Between the top of a knife bar and the plate that it hangs from there is a gap of 24.9 mm. One M8 bolt passes down through the plate and screws into the bar. Something has to fill the gap so that the bolt can be tightened hard without pulling the plate down.

The bar's top face is 15 mm wide and aluminium; the plate is 4 mm steel. Tightening can load the joint with about 10 kN, far more than the 120 N that people apply when lifting the arm here. Cut grass and water get everywhere. Ten a year.

Clamping force is what this piece carries, so it is a plain thick ring round the bolt. I turn it from 6061-T6 bar: it touches an aluminium bar below, does not rust in wet grass and is quick to make.

The outside is 15 mm, as wide as the bar's top face, so the whole ring is supported. The bore is 8.5 mm, a close but easy fit that keeps the ring centred on the M8 bolt. That leaves 98 mm² at the chamfered ends: 10 kN makes 102 MPa, well under half of the alloy's yield.

The length is the one size that matters, 24.9 mm, with both ends faced square so that the bolt isn't bent. All edges have a 0.3 mm chamfer.

CAD program (OpenSCAD, mm):

```openscad
// Tip spacer.

$fn = 96;

HOOP_Z = 44;
ARM_T = 4;
BLADE_T = 2;
BLADE_PLAY = 0.05;
SPINE_Z = BLADE_T + 2 * BLADE_PLAY;
SPINE_T = 3;
STIFFENER_H = 12;
STIFFENER_Z = SPINE_Z + SPINE_T;

// (radius, z) points of a turned piece.
module ring_section(bore, d, length, edge = 0.3) {
    a = bore / 2;
    b = d / 2;
    polygon([
        [a + edge, 0], [b - edge, 0],
        [b, edge], [b, length - edge],
        [b - edge, length], [a + edge, length],
        [a, length - edge], [a, edge]
    ]);
}

TIP_SPACER = [8.5, 15, HOOP_Z - ARM_T / 2 - STIFFENER_Z - STIFFENER_H];

rotate_extrude()
    ring_section(TIP_SPACER[0], TIP_SPACER[1], TIP_SPACER[2]);
```
